The steered nose leg of a drone turns on an upright steel pin, which needs a plain bearing at each end of its aluminium housing.

- Housing: 51 mm long, with a 12.00 mm bore right through.
- Pin: 9.92 mm in diameter, ground, turning ±30°.
- Below the housing, 1 mm is left before the leg's top face, which pushes up with 600 N on landing. The same bearing must take that thrust. At the top, a steering arm sits 1.1 mm above the housing.
- The leg is also dragged aft with 300 N at the wheel axle, 100 mm below the housing and 6 mm behind the pin.
- Little or no upkeep, some grit.
- Two per aircraft, 60 a year.

Drag on the leg tries to tip the pin in its housing. With the bearings' middles 44 mm apart, the upper one sees (300 × 103.5 + 600 × 6) / 44 = 790 N and the lower one 1,090 N. Over a bore 10 mm wide and 9 mm long that is 12 MPa, which suits greased phosphor bronze in slow, part-turn motion. The bronze does not lubricate itself, so bore and flange must be greased before the pin goes in.

A flange 16 mm across and 1 mm thick takes the thrust: 600 N on 122 mm² is 4.9 MPa. It fills the gap to the leg, and at the top it leaves the steering arm 0.1 mm of play.

The outside is 12.04 mm, a press fit in the 12 mm housing. Pressing closes the 10 mm bore by about 0.03 mm, so about 0.05 mm of play remains on the pin. Seat and bore are turned in one holding to stay in line. A 0.3 mm chamfer starts the press.

CAD program (build123d, mm):

```python
"""Bush."""

from build123d import *

LEG_D = 10
BUSH_D = 12
BUSH_L = 8
BUSH_FLANGE = 16


def turned(*profiles):
    """A piece revolved about Z from outlines of (radius, z)."""
    with BuildPart() as piece:
        with BuildSketch(Plane.XZ):
            for points in profiles:
                face = Face(Wire.make_polygon(points))
                add(face if face.normal_at().Z > 0 else -face)
        revolve(axis=Axis.Z)
    return piece.part


BUSH_PRESS = 0.04

r = (BUSH_D + BUSH_PRESS) / 2

result = turned([(LEG_D / 2, -1), (BUSH_FLANGE / 2, -1), (BUSH_FLANGE / 2, 0), (r, 0), (r, BUSH_L - 0.3), (r - 0.3, BUSH_L), (LEG_D / 2, BUSH_L)])
```
